Task: the lower half of a drone's propeller hub. Heights are from the top of the rotor's upper bearing.

- Shaft: 1.99 mm, with a flat 0.75 mm from its axis from height 2.1 up. It ends at 5.9. A 1.25 mm cross hole at 4.5, square to the flat, takes a 1.2 x 5 mm screw.
- A coil spring, 2.7 mm outside, stands on the bearing and is 2.0 mm long when fitted. It pushes the hub up with 1.3 N.
- The upper hub half has its underside at 6.0. Two 3 mm posts, 7.5 mm either side of the shaft, reach down to 2.8 and take 1.4 x 5 mm screws from below.
- On each post swings a blade with an eye 6.8 mm across and 2.4 mm thick, centred at 4.7.
- The motor pod's dome tops out at 0.2.

Each blade pulls outward with 22 N at 7,500 rpm. Lift is 0.95 N, torque 16 mN m at most. The hub comes off at home when a blade breaks. 400,000 a year.

The blades pull hard, so each post must be held at both ends. The plate, 22 x 7 x 1.7 mm, has a 3.05 mm recess for each post's tip, 0.6 mm deep. A clearance hole below it lets the screw draw the halves together. The plate's top lies at 3.4, which leaves 2.6 mm for a 2.4 mm eye: the blade swings freely but hardly flaps.

Between the blades a block of 6.4 x 5.2 mm rises to the upper half and sets that gap. It has a D-shaped bore, so the flat drives the hub and puts the cross holes in line. The screw cuts its thread in a 0.96 mm hole, carries the lift and is reached from the side, so the owner can take the hub off. Its head is 2.28 mm across, but its axis lies only 1.1 mm above the plate: on a flat plate, the head would run 0.04 mm into it. So the plate's top has a groove under the head, 2 mm wide and 0.2 mm deep, from the block to the plate's edge, which leaves the head 0.16 mm of room.

A 5.4 mm neck reaches down to 0.3 mm above the bearing and houses the spring in a 2.9 mm pocket with a lead-in.

Nylon is tough enough for crashes. The piece is moulded, with one slide for the cross hole.

The model, in build123d:

```python
"""Hub lower. Here z = 0 is the motor's axis; the top of the upper bearing, the brief's datum, is at z = 11.3."""

import math
from build123d import *

DRAFT = 1.0
RIB_DRAFT = 0.75
PLAY = 0.1
LEAD_IN = 0.3
HUB_SCREW = (1.2, 5)
PILOT = 0.8  # of the screw's diameter
SMALL_CLEAR = 1.6
TOWER_Z = (0.2, 11.3)
MESH_SPRING = (0.25, 2.7, 3, 3.7, 2)
SHAFT_D = 2
SHAFT_FLAT = 0.75
FLAT_Z = 13.4
PIVOT, HUB_W, PIVOT_D = 7.5, 7, 3.0
HUB_Z = (13, 14.7, 17.3, 19.5)  # lower plate, gap, upper plate
HUB_BLOCK, HUB_NECK, CROSS_Z = (6.4, 5.2), 5.4, 15.8
HEAD_GROOVE = (2, 0.2)  # width and depth, in the plate under the cross screw's head
SIDES = (1, -1)


def tan(angle):
    return math.tan(math.radians(angle))


def post(x, y, root, tip, d, draft=RIB_DRAFT):
    """A boss or core pin along z, d across at its tip and wider toward its root."""
    length = abs(tip - root)
    base = Plane((x, y, root), x_dir=(1, 0, 0), z_dir=(0, 0, tip - root))
    return Solid.make_cone(d / 2 + length * tan(draft), d / 2, length, base) if draft else Solid.make_cylinder(d / 2, length, base)


def pin(start, end, d, draft=0):
    """The same between any two points."""
    way = Vector(end) - Vector(start)
    base = Plane(start, z_dir=way)
    return Solid.make_cone(d / 2 + way.length * tan(draft), d / 2, way.length, base) if draft else Solid.make_cylinder(d / 2, way.length, base)


def countersink(x, y, z, d, way):
    """The lead-in of a bore whose mouth is at z and looks up (way 1) or down."""
    return post(x, y, z + way * PLAY, z - way * (LEAD_IN + PLAY), d - 2 * PLAY, 45)


def outline(points, z=0.0, grow=0.0):
    """A closed wire through corners (x, y) or (x, y, radius), moved outward by grow."""
    corners = [Vector(p[0], p[1], z) for p in points]
    turn = math.copysign(1, sum(a.cross(b).Z for a, b in zip(corners, corners[1:] + corners[:1])))
    ends = []
    for k, corner in enumerate(corners):
        a, b = (corner - corners[k - 1]).normalized(), (corners[(k + 1) % len(corners)] - corner).normalized()
        corner += Vector(a.Y + b.Y, -a.X - b.X) * (turn * grow / (1 + a.dot(b)))
        if len(points[k]) > 2 and points[k][2]:
            r, half = max(points[k][2] + grow * math.copysign(1, a.cross(b).Z * turn), 0.2), math.acos(a.dot(b)) / 2
            ends.append((corner - a * r * math.tan(half), corner + (b - a).normalized() * r * (1 / math.cos(half) - 1), corner + b * r * math.tan(half)))
        else:
            ends.append((corner,))
    edges = []
    for k, end in enumerate(ends):
        edges.append(Edge.make_line(ends[k - 1][-1], end[0]))
        if len(end) > 1:
            edges.append(Edge.make_three_point_arc(*end))
    return Wire(edges)


def prism(points, root, tip, draft=RIB_DRAFT, grow=0.0):
    """A rib, pad or pocket along z, with that outline at its tip."""
    if not draft:
        return Solid.extrude(Face(outline(points, root, grow)), (0, 0, tip - root))
    return Solid.make_loft([outline(points, root, grow + abs(tip - root) * tan(draft)), outline(points, tip, grow)], ruled=True)


def oblong(x, y, length, width, r=0):
    return [(x + i * length / 2, y + j * width / 2, r) for i, j in ((1, -1), (1, 1), (-1, 1), (-1, -1))]


def slab(x, y, length, width, root, tip, draft=RIB_DRAFT, r=0):
    return prism(oblong(x, y, length, width, r), root, tip, draft)


def turned(profile):
    """A profile (r, z) or (r, z, corner radius) revolved about z."""
    return Solid.revolve(Face(Plane.XZ * outline(profile)), 360, Axis.Z)


def hub_plate(root, tip):
    return slab(0, 0, 2 * PIVOT + HUB_W, HUB_W, root, tip, DRAFT, HUB_W / 2 - 0.05)


def cross_hole(start=-HUB_BLOCK[1]):
    return pin((0, start, CROSS_Z), (0, HUB_BLOCK[1] / 2 + 0.3, CROSS_Z), PILOT * HUB_SCREW[0])


neck, pocket = TOWER_Z[1] + 3 * PLAY, MESH_SPRING[1] + 0.2
with BuildPart() as hub:
    add(hub_plate(HUB_Z[1], HUB_Z[0]))
    # the groove runs out over the plate's edge, and the block closes its inner end
    add(slab(0, -HUB_W / 2, HEAD_GROOVE[0], 2, HUB_Z[1] + PLAY, HUB_Z[1] - HEAD_GROOVE[1]), mode=Mode.SUBTRACT)
    add(slab(0, 0, *HUB_BLOCK, HUB_Z[1] - 0.5, HUB_Z[2], RIB_DRAFT, 0.8))
    add(turned([(0, neck), (HUB_NECK / 2 - 0.2, neck), (HUB_NECK / 2, HUB_Z[0] + 0.2), (0, HUB_Z[0] + 0.2)]))
    bore = post(0, 0, neck - 1, HUB_Z[3], SHAFT_D + 0.05, 0) - slab(0, -SHAFT_FLAT - 1.03, 4, 2, FLAT_Z + 0.1, HUB_Z[3], 0)  # D bore for the shaft's flat
    holes = [bore, cross_hole(), post(0, 0, neck - 1, TOWER_Z[1] + MESH_SPRING[-1], pocket), countersink(0, 0, neck, pocket, -1)]
    for s in SIDES:
        holes += [post(s * PIVOT, 0, HUB_Z[0] - 1, HUB_Z[2], SMALL_CLEAR, 0), post(s * PIVOT, 0, HUB_Z[2], HUB_Z[1] - 0.6, PIVOT_D + 0.05, 0)]
    add(holes, mode=Mode.SUBTRACT)

result = hub.part
```
